Where a motor lead enters the body, a small metal cable block is screwed onto a flat seat, and this part must keep splashes out between them. Measured from the centre of a 10.5 mm wire hole in the seat: the block's recess is 27.6 mm long, 17.8 mm wide and 1.6 mm deep, and its middle lies 4.9 mm toward the lead. Inside it is a hollow 21.8 by 12 mm. A joint between two body parts can cross the seat 8.5 mm toward the lead, inside that hollow. From 13.8 mm outward, the lead's rubber grommet stands on this part, with its underside 0.5 mm above the seat. Insulated cores pass down the hole through a wall 5 to 6.3 mm thick with a raw inner edge. Each motor has two such entries, so 20,000 are needed a year.

A frame-shaped gasket would leave the body joint open inside the block, so this is a closed pad with a single hole. It is moulded in NBR because pad, step and nozzle are one shape that cannot be cut from sheet.

The pad is 27 by 17.2 mm, 0.3 mm smaller than the recess all round, which leaves the rubber somewhere to spread. It is 2 mm thick in a 1.6 mm recess, so the block squeezes it by a fifth.

At the lead's end the pad steps down to a 1 mm tongue. The grommet's underside would lie 0.5 mm above the seat, so both rubbers are pressed together there.

A nozzle, 10.8 mm across in the 10.5 mm hole, plugs it and holds the pad in place during assembly. It is 6.5 mm long and passes the inner edge of the hole, so the cores run on rubber through its 9 mm bore.

The part in FreeCAD (millimetres):

```python
"""Block gasket. A closed pad, since the joint of housing and rear shield runs under the power block. Its origin is on the wire hole"""

import FreeCAD as App
import Part
from FreeCAD import Vector

BLOCK_W = 32
BLOCK_FRONT_WALL = 2.2
POCKET_L = 4
ROOM_START = 4.2
ROOM_L = 21.8
ROOM_W = 12
WIRE_HOLE_X = 20
NOZZLE_BORE, NOZZLE_D, NOZZLE_L = 9, 10.8, 6.5  # the gasket's nozzle plugs and lines the wire hole
GASKET_W = 2.6
GASKET_T = 2
GASKET_R = 3.5
GASKET_TONGUE = 1  # its thickness under the grommet
POCKET_END = BLOCK_FRONT_WALL + POCKET_L

ROOM_X = ROOM_START + ROOM_L / 2

bore, r = NOZZLE_BORE / 2, NOZZLE_D / 2

length, width = ROOM_L + 2 * GASKET_W, ROOM_W + 2 * GASKET_W
pad = Part.makeBox(length, width, GASKET_T, Vector(ROOM_X - WIRE_HOLE_X - length / 2, -width / 2, 0))
pad = pad.makeFillet(GASKET_R, [e for e in pad.Edges if e.BoundBox.ZLength > GASKET_T / 2])

tip = Part.makeCone(r - 0.4, r, 1, Vector(0, 0, -NOZZLE_L))
nozzle = Part.makeCylinder(r, NOZZLE_L - 1, Vector(0, 0, 1 - NOZZLE_L))
p = pad.multiFuse([nozzle, tip]).removeSplitter()
p = p.cut(Part.makeCylinder(bore, NOZZLE_L + GASKET_T + 2, Vector(0, 0, -NOZZLE_L - 1)))

top_edges = [e for e in p.Edges if abs(e.CenterOfMass.z - GASKET_T) < 1e-4]
p = p.makeFillet(1.4, [max(top_edges, key=lambda e: e.Length)])

# the grommet stands on this tongue, and against its step
p = p.cut(Part.makeBox(POCKET_END, BLOCK_W, GASKET_T, Vector(-WIRE_HOLE_X, -BLOCK_W / 2, GASKET_TONGUE)))

result = p
Part.show(result)
```
